We need an arm that reaches from a robot carriage to the moving end of its cable chain. The carriage's shoe has a flat underside; measure from its inner edge. The chain's end bracket has its top 8 mm below that level, centred 283 mm inward, with two M6 threads 112 mm apart across the track. A position switch hangs 359 mm inward, on two M5 screws 24 mm apart. Under the shoe, a guide block begins 37 mm outward of the edge. Deck ribs pass 11 mm above the shoe's underside, and fixed posts begin 378 mm inward. The chain loads the arm with up to 100 N downward and 100 N along the track, at 2 m/s. Indoor use, 60 a year.

The arm is a straight cantilever, so it is one flat strip: S355, 50 × 8 mm and 403 mm long, cut from plate and blackened.

It lies against the shoe's underside with 34 mm of overlap, 3 mm short of the guide block. Two M8 screws come down through the shoe into threads in the strip. The other end stops 9 mm short of the posts.

The chain's weight pulls the strip away from the shoe, so it bends from the screws, 20 mm beyond the edge. There the two threads leave 34 mm of its width, and 100 N × 303 mm bends it to 84 MPa, under a quarter of the steel's yield. At the chain it sinks about 2.1 mm. Along the track its 50 mm width makes it far stiffer, and the stress there is about 12 MPa.

The chain's two screws are countersunk, so nothing stands up toward the ribs. The switch screws into two M5 threads through the strip, and can be changed from below.

The model, in build123d:

```python
"""Chain hanger. Its top, at z = 8, lies against the shoe; y runs outward from the track's middle, and the shoe's inner edge is at y = 253."""

from collections import namedtuple
from build123d import *

PITCH = {3: 0.5, 4: 0.7, 5: 0.8, 6: 1, 8: 1.25, 10: 1.5, 12: 1.75, 14: 2, 16: 2, 20: 2.5, 24: 3}
CLEAR = {3: 3.4, 4: 4.5, 5: 5.5, 6: 6.6, 8: 9, 10: 11, 12: 13.5, 14: 15.5, 16: 17.5, 20: 22, 24: 26}
SPOT = {4: 8, 5: 10, 6: 11, 8: 15, 10: 18, 12: 20, 14: 24, 16: 26, 20: 33}
SUNK_HEAD = 2.24  # ISO 10642: head across, in thread diameters
POINT = 0.6  # the slope of a twist drill's point, 118 degrees
X, Y, Z = Vector(1, 0, 0), Vector(0, 1, 0), Vector(0, 0, 1)
Holes = namedtuple("Holes", "face points d depth kind spot", defaults=("plain", None))


def face(origin, normal):
    return Plane(origin, x_dir=Y if abs(Vector(normal).X) > 0.9 else X, z_dir=normal)


def level(z, normal=Z):
    return face((0, 0, z), normal)


def span(size):
    return -size / 2, size / 2


def grid(xs, ys):
    return [(x, y) for x in xs for y in ys]


def bolted(plane, points, size, depth, sunk=0):
    return Holes(plane, points, CLEAR[size], depth, spot=(SPOT[size], sunk) if sunk else None)


def tapped(plane, points, size, depth, through=False, spot=None):
    return Holes(plane, points, size, depth, "nut" if through else "tap", spot)


def countersunk(plane, points, size, depth):
    return Holes(plane, points, CLEAR[size], depth, "cone", (SUNK_HEAD * size, 0))


TRAY_Y = -30
CHAIN_W = 120
CHAIN_END_X = -243
SHOE_T = 34
SHOE_IN = 253
HANGER_W, HANGER_T, HANGER_Y = 50, 8, (-116, 287)
HANGER_X = CHAIN_END_X - HANGER_W / 2
SWITCH_Y = -106
SWITCH_H = 18
SHOE_HANGER_HOLES = bolted(level(SHOE_T - 9), grid((HANGER_X - 12, HANGER_X + 12), [SHOE_IN + 20]), 8, SHOE_T - 9, 9)
SWITCH_HOLES = bolted(level(6 - SWITCH_H, -Z), grid((-12, 12), [0]), 5, SWITCH_H - 6, 6)
CHAIN_END_HOLES = grid([0], span(CHAIN_W - 8))
HANGER_HOLES = [tapped(level(HANGER_T), [(x - HANGER_X, y) for x, y in SHOE_HANGER_HOLES.points], 8, HANGER_T, True),
                countersunk(level(HANGER_T), [(x, TRAY_Y + y) for x, y in CHAIN_END_HOLES], 6, HANGER_T),
                tapped(level(HANGER_T), [(x, SWITCH_Y) for x, _ in SWITCH_HOLES.points], 5, HANGER_T, True)]


def drill(*patterns):
    """Holes, in the part that is being built; a blind thread has its core hole three pitches deeper."""
    cutters = []
    for h in patterns:
        r, over = h.d / 2, h.spot[0] / 2 if h.spot else 0
        foot = [(core_size(h.d) / 2, z) for z in (-h.depth - 3 * PITCH[h.d], -h.depth)] if h.kind == "tap" else [(0.1, -h.depth - POINT * (r - 0.1))] if h.kind == "point" else []
        head = [(r, r - over), (over, 0)] if h.kind == "cone" else [(r, 0), (over, 0), (over, h.spot[1])] if h.spot else [(r, 0)]
        cutter = revolved(closed([*foot, (r, -h.depth), *head]))
        cutters += [place * cutter for place in places(h)]
    if cutters:
        add(cutters, mode=Mode.SUBTRACT)


def core_size(size):
    return round(size - PITCH[size] - 0.01, 1)


def places(holes, frame=Location()):
    return [frame * holes.face.location * Pos(x, y) for x, y in holes.points]


def revolved(points, on=Plane.XY, angle=360):
    """The outline (radius, height) turned about the plane's normal."""
    with BuildPart() as body:
        with BuildSketch(Plane(on.origin, x_dir=on.x_dir, z_dir=-on.y_dir)):
            Polygon(*points, align=None)
        revolve(axis=Axis(on.origin, on.z_dir), revolution_arc=angle)
    return body.part


def closed(points):
    return [(0, points[0][1]), *points, (0, points[-1][1])]


def outline(points):
    """A polygon whose corners (x, y, radius) may be rounded."""
    with BuildSketch() as shape:
        Polygon(*(p[:2] for p in points), align=None)
        for x, y, r in (p for p in points if len(p) > 2):
            fillet(shape.vertices().sort_by_distance((x, y, 0))[0], r)
    return shape.sketch


def plate(points, thickness, *holes):
    with BuildPart() as flat:
        extrude(outline(points), thickness, dir=Z)
        drill(*holes)
    return flat.part


def oblong(xs, ys, r=0):
    return [(x, y, r) if r else (x, y) for x, y in ((xs[0], ys[0]), (xs[1], ys[0]), (xs[1], ys[1]), (xs[0], ys[1]))]


HANGER = oblong(span(HANGER_W), HANGER_Y, 6)

result = plate(HANGER, HANGER_T, *HANGER_HOLES)
```
